The drives of a palletizer hang on the back wall inside its cabinet, behind the door. This piece holds them.

Requirements:
- Wall: 2 mm steel sheet, powder-coated outside, where no fixings may show.
- M4 fixings, given as distance from the cabinet's right end wall (inside) and height above the cabinet's foot: power supply 123, at 612 and 908; lift drive 188, at 326 and 514; braking resistor 298, at 328.5 and 511.5; chopper 298, at 651 and 869; device rail 30 and 146, at 520.
- Devices weigh about 7.4 kg together and are changed from the front, with one tool. Screws reach up to 5 mm behind a 2 mm sheet.
- Cables cross the wall up to height 205. The roof is at 978.
- The front of the piece may stand at most 25 mm off the wall, as a moving mast passes before it.
- 300 a year; the cabinet travels by lorry.

The fixings need depth behind them, and the outside wall must stay clean. A shallow channel does both: 2 mm DC01, laser-cut, folded twice and welded to the wall by its two 20 mm legs. That leaves 18 mm behind the face for nuts and screw ends, within the 25 mm allowed.

It is 350 mm wide and 680 mm high. It starts at height 250, above the crossing cables, and ends at 930, so every device's ears lie on it. Welded along both legs, it also stiffens the thin wall where the weight hangs.

Ten Ø5.4 holes take pressed-in M4 nuts. A 2 mm sheet holds fewer than three turns of an M4 thread, which would strip after a few changes of a drive. With captive nuts a device comes off from the front with one key, and nothing falls behind the channel.

The model, in CadQuery:

```python
"""Mounting tray, at its place in the machine. The inside of the right end wall is x = 388, heights count from z = 170,
and the inside of the back wall is y = 178; the door is toward -y."""

import cadquery as cq

CLINCH_HOLE = 5.4  # self-clinching nut M4
SHEET = 2
HALF_W = 180
TRAY_X, TRAY_W, TRAY_Z0, TRAY_H, TRAY_D = 200, 350, 420, 680, 20  # mounting tray in the cabinet
TRAY_Y = HALF_W - SHEET - TRAY_D
ARM_RAIL_X, ARM_RAIL_Z, ARM_RAIL_L = 300, 690, 130  # device rail TS 35, where it faces the door beside the mast
EAR_DEVICES = {"Controller": (-650, 510, 280, 190, 80), "Mains filter": (-740, 310, 60, 110, 45), "Arm supply": (265, 930, 178, 278, 64),
               "Lift drive": (200, 590, 55, 170, 120), "Brake resistor": (90, 590, 60, 165, 30), "Braking chopper": (90, 930, 90, 200, 45)}
EAR = 9


def ear_spots(name):
    x, z, _, h, _ = EAR_DEVICES[name]
    return [(x, z - h / 2 - EAR), (x, z + h / 2 + EAR)]


ARM_RAIL_SPOTS = [(ARM_RAIL_X + side * (ARM_RAIL_L / 2 - 7), ARM_RAIL_Z) for side in (-1, 1)]
TRAY_EARS = ear_spots("Arm supply") + ear_spots("Lift drive") + ear_spots("Brake resistor") + ear_spots("Braking chopper")
TRAY_TAPS = TRAY_EARS + ARM_RAIL_SPOTS


def make_mounting_tray():
    inside = (
        cq.Workplane("XY", origin=(TRAY_X, TRAY_Y + SHEET, TRAY_Z0))
        .box(TRAY_W - SHEET, TRAY_D - SHEET, TRAY_H, centered=(True, False, False))
        .edges("|Z and <Y").fillet(SHEET)
    )
    taps = (
        cq.Workplane("XZ", origin=(0, TRAY_Y, 0))
        .pushPoints(TRAY_TAPS)
        .circle(CLINCH_HOLE / 2)
        .extrude(-SHEET)
    )
    return (
        cq.Workplane("XY", origin=(TRAY_X, TRAY_Y, TRAY_Z0))
        .box(TRAY_W + SHEET, TRAY_D, TRAY_H, centered=(True, False, False))
        .edges("|Z and <Y").fillet(2 * SHEET)
        .cut(inside)
        .cut(taps)
    )


result = make_mounting_tray()
```
